A robot's arm turret, a 200 mm square tube with 5 mm walls, carries a box of electronics on top, and this part is the floor between them. With the turret's axis as zero, an upright plate inside the turret ends under the floor from x 45 to 61; the box's rim, 234 in x by 306 in y, closes on a gasket with M5 screws at x -100, 0 and 100, y ±145. Four drives are held by M5 at x -86 and 38, y ±76 and ±108, and a terminal block by M5 at x 84, y ±52. Cables for the whole arm, with plugs, come up out of the turret, and one is needed a year.

The floor has to join a 200 mm turret to a wider box and stay flat for a gasket. A plain plate of 234 × 306 mm does both, laser-cut from 5052, which can be welded to the turret and to the plate inside it.

It is 6.35 mm thick so that all sixteen M5 screws thread into it directly. That leaves no nuts in the turret, where nobody could hold them. The M5 × 8 screws of the drives and the terminal block reach 5 mm into it through 3 mm feet, and the rim's M5 × 12 reach 4.45 mm, through 6.35 mm of rim and 1.2 mm of squeezed gasket. That is about a diameter of thread, enough for a sheet cover and for units of under 0.3 kg each.

The cable opening is as large as the neighbours allow, because plugs must pass: 136 × 110 mm, set 24 mm off centre. It ends at x 44, just short of the upright plate, so that plate's weld keeps its full length, and at y ±55, clear of the inner drives' screws. Its corners have a 12 mm radius, and the edges are broken so they don't cut the cables.

The model, in CadQuery:

```python
"""Shoulder tray. Welded onto the turret, it is the floor of the shoulder box."""

import math
import cadquery as cq

PLATE_6 = 6.35


def ring_of(pcd, count, start=0):
    return [(pcd / 2 * math.cos(a), pcd / 2 * math.sin(a)) for a in (math.radians(start + 360 * k / count) for k in range(count))]


def shifted(points, at):
    return [(x + at[0], y + at[1]) for x, y in points]


FOOT = 14
UNITS = {"Servo amplifier": (150, 40, 150), "Arm supply": (225, 124, 44), "Mains filter": (110, 60, 55), "Contactor": (76, 54, 90), "Distributor": (150, 36, 50), "Safety relay": (100, 44, 100),
         "Shunt regulator": (90, 34, 50), "Joint drive": (110, 28, 80), "Gas analyser": (250, 200, 140), "Control supply": (230, 127, 41), "Control distributor": (90, 32, 45),
         "Sample pump": (100, 50, 66), "Controller": (150, 110, 60), "Video link": (130, 70, 40), "Terminal block": (90, 32, 45), "Motor socket": (50, 36, 40), "Water valve": (56, 44, 75)}
ON_TURRET = [("Joint drive", -24, y, 0) for y in (-108, -76, 76, 108)] + [("Terminal block", 84, 0, 90)]
SHOULDER_BOX = dict(size=(270, 226, 174), rim=(234, 306), opening=(206, 254), screws=[(x, s * 145) for s in (1, -1) for x in (-100, 0, 100)], way=(136, 110), way_x=-24, hose=(-40, 46), vent=(-45, 105))


def rounded(w, h, r, depth, at=(0, 0)):
    return cq.Workplane("XY").center(*at).rect(w, h).extrude(depth).edges("|Z").fillet(r)


def unit_holes(units):
    """Where the feet of bought units are screwed down."""
    return [p for name, x, y, turn in units for p in shifted(ring_of(UNITS[name][0] + FOOT, 2, turn), (x, y))]


b = SHOULDER_BOX
plate = (
    rounded(*b["rim"], 4, PLATE_6)
    .cut(rounded(*b["way"], 12, PLATE_6, (b["way_x"], 0)))
    .faces(">Z")
    .workplane(origin=(0, 0, PLATE_6))
    .pushPoints(b["screws"] + unit_holes(ON_TURRET))
    .hole(5)
)

result = plate
```
